At the back of a servo motor, one bracket holds the rear bearing, angle encoder, cap and power connector. Distances run rearward from the stator's end face, an octagon 173 mm across flats with a 161 mm register 3 mm deep. A 30 × 62 × 16 bearing floats at 9 to 25 mm with a 3 mm wave spring behind it; the side load is 430 N. The encoder's 60 mm spigot enters 4 mm from the rear face at 43 mm, held by four M4 screws on an 80 mm circle. Four M6 bolts at 22.5° and every 90° on a 172 mm circle enter 12 mm; the cap's M4 screws share their centres. Two 6 mm pins at 67.5° and 247.5° on the same circle enter 10 mm; on their centres two pegs of the cap enter 5 mm holes in the rear face by 3 mm. The connector faces up, centred at 22.5 mm, 104.7 mm above the axis; its holes are 31.75 mm apart and its 31.75 mm barrel reaches 10.2 mm down. Three 4 mm leads come from windings ending at 25.5 mm; a fourth earths the bracket. The thermistor's two wires pass to the encoder through a grommet in an 8 mm hole, 43 mm from the axis at 180°. It needs one hoist point; 12,000 a year.

The connector needs a raised seat with a passage for its leads, so the bracket is cast with a hollow block on top. One slide cores its 34 mm window, which clears the barrel. A356 in a gravity die suits the solid hoist lug, with its M8 hole 24 mm behind the stator.

Stack face, bearing seat and six centring lugs are turned in one chucking. The lugs are 160.96 mm across for the 161 mm register. The seat is 62.02 mm, so the outer ring can slide under its spring. The cap's face and the 60 mm encoder register are turned from the rear.

M6 threads 15 mm deep give the tie bolts 12 mm of grip, twice their diameter. The cap's M4 holes lie on the same centres but are blind from the other side, with solid metal between, so no leak path runs through. Five ribs stiffen the 4.5 mm rear floor. A boss inside takes the M5 earth screw.

The part in build123d (millimetres):

```python
"""Rear bracket.

z runs rearward from the motor's mounting face, so the stator's end face, from which the brief measures, is at z = 264. The shaft's axis is x = y = 0, with y up.
"""

import functools
import math
from build123d import *

flange = 174
body, corner_r = 173, 6
sheet, blocks, block_sheets = 0.5, 6, 74
stack_sheets = blocks * block_sheets
stack_front = 42
stack_rear = stack_front + stack_sheets * sheet
register_d, register_play, centring_h, centring_w = 161, 0.04, 2.5, 9
parting = 288
rear_face = 307
tie_r = 86
tie_angle = 22.5
dowel_angle = 67.5
dowel_d = 6
dowel_depth = 12
lug_x = 51
lug_r = 9.5
stock = 1
side_draft = 0.7
back_draft = 1.5
core_draft = 2
blend = 1.5
room = 163
corner_boss_r = 8
rear_floor = 302.5
rib_t = 3.5
roof_relief = (36, 8, 3)  # width, height and corner radius
lifting_hole = (6.8, 16.5, 8, 14.5, 0.8)  # for an M8 eye bolt
tie_threads = (5, 19, 6, 15)
m4_holes = (3.3, 10.8, 4, 8.6)
earth_hole = (4.2, 11, 5, 9.2)
power_holes = (2.5, 9.5, 3, 7.5)
block_z, block_size, block_top = 286.5, 41, 104.7
block_bore = 34
power_pitch = 31.75
rear_bearing, rear_bearing_z = (30, 62, 16), 273  # 6206
spring_z, spring_h = rear_bearing_z + rear_bearing[2], 3
spring_seat = spring_z + spring_h
spring_seat_r = 26
rear_play = 0.02
spigot_d = 60
encoder_r = 40
register_depth = 5
lead_hole_at, lead_hole_d = (-43, 0), 8
earth_r = 46
earth_z = 293
peg_d, peg_h = 5, 3


def polar(r, angle):
    return r * math.cos(math.radians(angle)), r * math.sin(math.radians(angle))


def around(r, count, first=0):
    return [polar(r, first + 360 * k / count) for k in range(count)]


def square(pitch):
    return [(i * pitch / 2, j * pitch / 2) for i, j in ((1, 1), (-1, 1), (-1, -1), (1, -1))]


def lean(height, angle):
    return height * math.tan(math.radians(angle))


def level(z):
    return Plane.XY.offset(z)


def top_view(y):
    """A plane at height y that looks down: its x and y are the piece's x and z."""
    return Plane.XZ.offset(-y)


tie_spots, dowel_spots = around(tie_r, 4, tie_angle), around(tie_r, 2, dowel_angle)
encoder_spots = around(encoder_r, 4, 45)
power_spots = [(x, block_z + z) for x, z in square(power_pitch)]
body_at_parting = body + 2 * lean(parting - stack_rear, side_draft)


def outline(corners, plane=Plane.XZ):
    """A sketch through corners (u, v) or (u, v, radius). On Plane.XZ it is a half section, in r and z."""
    with BuildSketch(plane) as sketch:
        points = [c[:2] for c in corners]
        turn = sum(a[0] * b[1] - b[0] * a[1] for a, b in zip(points, points[1:] + points[:1]))
        Polygon(*(points if turn > 0 else points[::-1]), align=None)
        for u, v, radius in (c for c in corners if len(c) == 3):
            fillet(sketch.vertices().sort_by_distance((u, v, 0))[0], radius)
    return sketch.sketch


def drafted(sketch, height, angle, edge=0):
    """The sketch drawn up (or down) along z with draft; edge rounds the rim of its small end."""
    with BuildPart() as part:
        extrude(sketch, amount=abs(height), dir=(0, 0, math.copysign(1, height)), taper=angle)
        if edge:
            fillet(part.edges().group_by(Axis.Z)[-1 if height > 0 else 0], edge)
    return part.part


def octagon(across, z, radius=corner_r):
    with BuildSketch(level(z)) as sketch:
        RegularPolygon(across / 2, 8, major_radius=False, rotation=22.5)
        fillet(sketch.vertices(), radius)
    return sketch.sketch


def coil_room(z, roof=0):
    """The mouth of a bracket: an octagon less the bosses of tie bolts and dowels. roof thickens the top wall."""
    with BuildSketch(level(z)) as sketch:
        RegularPolygon(room / 2, 8, major_radius=False, rotation=22.5)
        if roof:
            with Locations((0, room / 2)):
                Rectangle(room, 2 * roof, mode=Mode.SUBTRACT)
        with Locations(*tie_spots, *dowel_spots):
            Circle(corner_boss_r, mode=Mode.SUBTRACT)
        fillet(sketch.vertices(), 4)
    return sketch.sketch


def core_pin(start, way, d, depth, draft=1.5):
    """The tapered room that a core pin leaves, from start along way."""
    return Solid.make_cone(d / 2, d / 2 - lean(depth, draft), depth, Plane(start, z_dir=way))


def lifting_core(x, z):
    """The lead of a lifting hole, as a slide cores it."""
    return core_pin((x, flange / 2 + 1, z), DOWN, lifting_hole[0] - 0.6, lifting_hole[1], core_draft)


def centring_lugs(mouth, sense):
    """The cast lugs on a bracket's corner bosses, whose backs are turned to enter the stack's register"""
    with BuildSketch(level(mouth - sense)) as plan:
        with Locations((register_d / 2 + stock - 3, 0)):
            RectangleRounded(6, centring_w, 1)
    lug = drafted(plan.sketch, sense * (centring_h - stock + 1), 3)
    return [Rot(0, 0, math.degrees(math.atan2(y, x))) * lug for x, y in tie_spots + dowel_spots]


def centring_corners(face, sense):
    """The turned step of the lugs in r and z, from their lead-in to the face for the stack."""
    r, top = (register_d - register_play) / 2, face + sense * centring_h
    return [(r - 1, top + sense * 0.5), (r, top - sense * 0.5), (r, face)]


def hole(start, way, d, depth, tap=0, tap_depth=0, mouth=0):
    """A drilled hole with its 140 degree point; tap is the thread's size, mouth the size of its chamfer."""
    wide = (tap or d) / 2
    corners = [(0, -1), (wide + mouth, -1), (wide + mouth, 0), (wide, mouth)] if mouth else [(0, -1), (wide, -1)]
    corners += [(wide, tap_depth), (d / 2, tap_depth)] if tap else []
    with BuildPart() as part:
        revolve(outline(corners + [(d / 2, depth), (0, depth + lean(d / 2, 20))]), Axis.Z)
    return Plane(start, z_dir=way) * part.part


BACK, FORTH, DOWN = (0, 0, 1), (0, 0, -1), (0, -1, 0)


def lead_window():
    """The way of the power leads through the receptacle's block, as a slide cores it."""
    return core_pin((0, block_top + stock, block_z), DOWN, block_bore, 29, core_draft)


@functools.cache
def rear_casting():
    """The rear bracket as it leaves the die, which parts through the middle of the lifting lug."""
    mouth, back, seat_r = stack_rear - stock, rear_face + stock, rear_bearing[1] / 2
    hub_face = rear_bearing_z - 1
    with BuildSketch(level(parting)) as plan:
        Rectangle(body_at_parting, body_at_parting)
    with BuildPart() as envelope:
        add(drafted(plan.sketch, mouth - parting, side_draft))
        add(drafted(plan.sketch, back - parting, back_draft))
    with BuildPart() as lug:
        with BuildSketch(top_view(flange / 2)):
            with Locations((lug_x - 15, parting)):
                SlotCenterToCenter(30, 2 * lug_r)
        extrude(amount=32)
        add(envelope.part, mode=Mode.INTERSECT)
    with BuildPart() as block:
        half, near, far = block_size / 2, block_z - block_size / 2, block_z + block_size / 2 - 0.5
        extrude(outline([(-half, near, 4), (half, near, 4), (half + 0.4, parting), (half, far, 4), (-half, far, 4), (-half - 0.4, parting)], top_view(block_top + stock)), amount=22)
    with BuildPart() as hollow:
        add(drafted(coil_room(mouth - centring_h, roof=1.5), rear_floor - mouth + centring_h, back_draft, edge=2))
        # a relief at the mouth keeps the thicker roof clear of the cut that turns the lugs
        with BuildSketch(level(mouth - centring_h)) as relief:
            with Locations((0, room / 2)):
                RectangleRounded(*roof_relief, align=(Align.CENTER, Align.MAX))
        add(drafted(relief.sketch, centring_h + 2 * stock, back_draft, edge=0.8))
        # bearing hub, ribs, and the bosses of the encoder's screws and of the earth screw
        revolve(outline([(0, hub_face), (36, hub_face, 1), (37, rear_floor, 1.5), (39, rear_floor), (39, back), (0, back)]), Axis.Z, mode=Mode.SUBTRACT)
        with BuildSketch(level(rear_floor + 1)) as rib:
            with Locations((60, 0)):
                Rectangle(52, rib_t + 0.5)
        for angle in (45, 135, 225, 270, 315):
            add(Rot(0, 0, angle) * drafted(rib.sketch, -7, core_draft, edge=1), mode=Mode.SUBTRACT)
        with BuildSketch(level(rear_floor + 1)) as bosses:
            with PolarLocations(encoder_r - 3, 4, 45):
                SlotCenterToCenter(6, 10)
            with Locations((earth_r - 6, 0)):
                SlotCenterToCenter(12, 11.5)
        for boss in bosses.sketch.faces():
            add(drafted(boss, earth_z - rear_floor - 1, core_draft, edge=0.8), mode=Mode.SUBTRACT)
    with BuildPart() as part:
        add(drafted(octagon(body_at_parting, parting), mouth - parting, side_draft))
        add(drafted(octagon(body_at_parting, parting), back + 3 - parting, back_draft))
        add(lug.part)
        add(block.part)
        fillet(part.edges(Select.NEW), blend)
        split(bisect_by=level(back), keep=Keep.BOTTOM)
        add(centring_lugs(mouth, -1))
        add(hollow.part, mode=Mode.SUBTRACT)
        revolve(outline([(0, hub_face - 1), (seat_r - 0.7, hub_face - 1), (seat_r - 1.4, spring_seat - stock, 1.5), (spring_seat_r - 1.4, spring_seat - stock),
                         (spring_seat_r - 1.1, spring_seat + 4), (spigot_d / 2 - 1.5, spring_seat + 4, 1.5), (spigot_d / 2 - 1, back + 1), (0, back + 1)]), Axis.Z, mode=Mode.SUBTRACT)
        add([lead_window(), lifting_core(lug_x, parting)], mode=Mode.SUBTRACT)
    return part.part


seat_r, hub_face = (rear_bearing[1] + rear_play) / 2, rear_bearing_z - 1
with BuildPart() as part:
    add(rear_casting())
    # turned from the front, in one chucking: the stack's face, the lugs and the seat in which the bearing floats
    clear = stack_rear - centring_h - 0.5
    revolve(outline([(0, clear - 1), (120, clear - 1), (120, stack_rear), *centring_corners(stack_rear, -1)[::-1], (seat_r + 0.8, clear), (seat_r + 0.8, hub_face),
                     (seat_r, hub_face + 0.8), (seat_r, spring_seat), (spring_seat_r, spring_seat), (spring_seat_r, spring_seat + 5), (0, spring_seat + 5)]), Axis.Z, mode=Mode.SUBTRACT)
    # turned from the rear: the cap's face and the encoder's register
    revolve(outline([(0, rear_face + 2), (120, rear_face + 2), (120, rear_face), (spigot_d / 2 + 0.5, rear_face), (spigot_d / 2, rear_face - 0.5),
                     (spigot_d / 2, rear_face - register_depth), (0, rear_face - register_depth)]), Axis.Z, mode=Mode.SUBTRACT)
    with BuildSketch(top_view(block_top)):
        with Locations((0, block_z)):
            Rectangle(2 * block_size, 2 * block_size)
    extrude(amount=-2, mode=Mode.SUBTRACT)
    holes = [hole((*at, stack_rear), BACK, *tie_threads) for at in tie_spots]
    holes += [hole((*at, stack_rear), BACK, dowel_d, dowel_depth, mouth=0.4) for at in dowel_spots]
    holes += [hole((earth_r, 0, earth_z), BACK, *earth_hole)]
    holes += [hole((*at, rear_face), FORTH, *m4_holes) for at in tie_spots + encoder_spots]
    holes += [hole((*at, rear_face), FORTH, peg_d, peg_h + 2) for at in dowel_spots]
    holes += [hole((*lead_hole_at, rear_face), FORTH, lead_hole_d, rear_face - rear_floor)]
    holes += [hole((x, block_top, z), DOWN, *power_holes) for x, z in power_spots]
    holes += [hole((lug_x, flange / 2, parting), DOWN, *lifting_hole)]
    add(holes, mode=Mode.SUBTRACT)

result = part.part
```
